An adhesive dispenser purges its needle into a steel beaker, 49 mm in diameter and 91 mm high, and weighs each shot. This holder keeps the beaker upright on the scale's pan, and the operator lifts the full beaker out by hand and sees from the front whether one is in place. From the pan's centre, the pan is 57 mm wide and 60 mm deep, with M4 threads 12 mm in front and behind, and two M4 cap-screw heads, 7 mm across and 4 mm high, stand on it 19 mm to the left and 8 mm in front and behind. The weighing cell takes 1 kg in all, including pan, holder, beaker and up to 150 ml of heavy filled adhesive that may drip and harden; we need 60 a year.

Everything on the pan uses up the cell's 1 kg, and spilt adhesive has to come off. Acetal suits both. This block weighs about 120 g, where aluminium would be about 230 g, and hardened adhesive does not grip it well. At 60 a year I mill it from bar stock.

The block is 56 x 56 x 57 mm and stays within the pan. Its bore is 49.6 mm, so the beaker drops in with 0.3 mm all round, and it is 48 mm deep. That holds just over half the beaker and leaves 43 mm to grip.

The floor is 9 mm thick. Two M4 screws are sunk in it, so the beaker stands flat above their heads. Two pockets in the underside, 9.5 mm across and 5 mm deep, clear the screw heads on the pan. A 5.5 mm hole through the front wall shows whether the beaker is there.

The part in CadQuery (millimetres):

```python
"""Cup holder."""

import cadquery as cq

CLEAR = {3: 3.4, 4: 4.5, 5: 5.5, 6: 6.6, 8: 9}
COUNTERBORE = {3: 6.1, 4: 7.6, 5: 9.5, 6: 11, 8: 14.5}
LEAD_IN = 0.5
CELL_LIVE = ((-19, -8), (-19, 8))
HOLDER, HOLDER_FLOOR, HOLDER_HOLES, CUP = (56, 56, 57), 9, 24, (49, 91)

holder = (
    cq.Workplane("XY")
    .box(*HOLDER, centered=(True, True, False))
    .edges("|Z")
    .fillet(4)
)

# A fitting bore with its lead-in.
holder = (
    holder.faces(">Z")
    .workplane()
    .hole(CUP[0] + 0.6, HOLDER[2] - HOLDER_FLOOR)
    .faces(">Z")
    .edges(cq.selectors.RadiusNthSelector(-1))
    .chamfer(LEAD_IN)
)

holder = (
    holder.copyWorkplane(cq.Workplane("XY", origin=(0, 0, HOLDER_FLOOR)))
    .rarray(1, HOLDER_HOLES, 1, 2)
    .cboreHole(CLEAR[4], COUNTERBORE[4], 4 + 0.5)
    .copyWorkplane(cq.Workplane("XY"))
    .pushPoints(CELL_LIVE)
    .circle(COUNTERBORE[5] / 2)
    .cutBlind(5)
    .copyWorkplane(cq.Workplane("XZ", origin=(0, -HOLDER[1] / 2, 0)))
    .pushPoints([(3, HOLDER[2] - 18)])
    .hole(CLEAR[5], 10)  # sight hole
)

result = holder
```
